Sixty a year are needed of the driven gear of a prosthetic hand's roller clutch: it must first push the jammed rollers free, and only then turn the cam. It meshes with a steel gear of 25 teeth, module 0.5, at 14.5 mm centres, and turns freely on the cam shaft's 2.97 mm journal. From the cam's rear face the journal runs 3.15 mm back to a clip. Ahead of that face lie four 2 mm rollers on a 4 mm radius, 60° to either side of two opposite notches in the cam; the notches are 2.4 mm wide over 5 mm of length, and reach from 2.6 mm down to 1.7 mm from the axis. A fixed ring of 10 mm bore starts 0.1 mm ahead of that face. The gear passes 0.53 N m when closing, at about 35 rpm, and briefly up to 0.6 N m when freeing, in traction grease.

Centres of 14.5 mm at module 0.5 leave 33 teeth for this gear. It is 3 mm wide, which fills the journal up to its clip with 0.15 mm of play, and its teeth carry up to 0.6 N m / 8.25 mm = 73 N.

Two prongs reach 4.9 mm forward into the ring. Each is an arc from 3.6 to 4.8 mm radius, so it clears the ring by 0.2 mm, and spans 41° to either side of its notch. A roller's flank begins at 45.5°, so the prong meets it after 4.5° of turning. A tongue on each prong, 1.3 mm wide, stands in the cam's notch with enough play that it touches only after 11.7°, when the roller is already free.

I take 42CrMo4 as sold, tempered to about 30 HRC. It is hard enough at this speed, and no heat treatment distorts the teeth. The blank is turned and hobbed, and the prongs are milled from its boss.

The model, in build123d:

```python
"""Clutch input. z runs forward from the gear's rear face, at the clip; the cam's rear face lies at z = 3 to 3.15, and the notches on +y and -y."""

import math
from build123d import *

Y = Vector(0, 1, 0)
Z = Vector(0, 0, 1)


def both(half):
    return -half, half


PIN_D = 3
MODULE = 0.5
GEAR_TEETH = 33
GEAR_W = 3
BACKLASH = 0.04
PRONG_R, PRONG_ANGLE, PRONG_L, TONGUE_W, TONGUE_R = (3.6, 4.8), 41, 4.9, 1.3, 1.9
FROM_BASE = (Align.CENTER, Align.CENTER, Align.MIN)


def rod(d, start, end, mode=Mode.ADD):
    with Locations((0, 0, start)):
        Cylinder(d / 2, end - start, align=FROM_BASE, mode=mode)


def corners(sketch, places):
    return [sketch.vertices().sort_by_distance((x, y, 0))[0] for x, y in places]


def teeth(count):
    """Involute spur teeth, 20 degrees, one of them on +x."""
    pitch_r, pressure = MODULE * count / 2, math.radians(20)
    base_r, root_r, tip_r = pitch_r * math.cos(pressure), pitch_r - 1.25 * MODULE, pitch_r + MODULE
    involute = lambda angle: math.tan(angle) - angle
    half = lambda r: (math.pi * MODULE / 2 - BACKLASH) / (2 * pitch_r) + involute(pressure) - involute(math.acos(min(base_r / r, 1)))
    radii = [root_r + (tip_r - root_r) * k / 5 for k in range(6)]
    flank = lambda k, side: [(r * math.cos(math.tau * k / count + side * half(r)), r * math.sin(math.tau * k / count + side * half(r))) for r in radii]
    with BuildSketch() as outline:
        with BuildLine():
            for k in range(count):
                Spline(*flank(k, -1))
                RadiusArc(flank(k, -1)[-1], flank(k, 1)[-1], -tip_r)
                Spline(*flank(k, 1)[::-1])
                RadiusArc(flank(k, 1)[0], flank(k + 1, -1)[0], -root_r)
        make_face()
    extrude(outline.sketch, GEAR_W, dir=Z)


def clutch_prongs(face):
    """Their ends push the rollers free, then their tongues carry the cam."""
    edge = Y.rotate(Axis.Z, PRONG_ANGLE) * 2 * PRONG_R[1]
    with BuildSketch(Plane.XY.offset(face)) as prongs:
        Circle(PRONG_R[1])
        Circle(PRONG_R[0], mode=Mode.SUBTRACT)
        Polygon((0, 0), (-edge.X, edge.Y), (edge.X, edge.Y), align=None, mode=Mode.INTERSECT)
        with Locations((0, (TONGUE_R + PRONG_R[1] - 0.1) / 2)):
            SlotOverall(PRONG_R[1] - 0.1 - TONGUE_R, TONGUE_W, rotation=90)
        fillet(corners(prongs, [(x, PRONG_R[0]) for x in both(TONGUE_W / 2)]), 0.55)
        mirror(about=Plane.XZ)
    extrude(prongs.sketch, PRONG_L, dir=Z)


with BuildPart() as gear:
    teeth(GEAR_TEETH)
    clutch_prongs(GEAR_W)
    rod(PIN_D, 0, GEAR_W, Mode.SUBTRACT)

result = gear.part
```
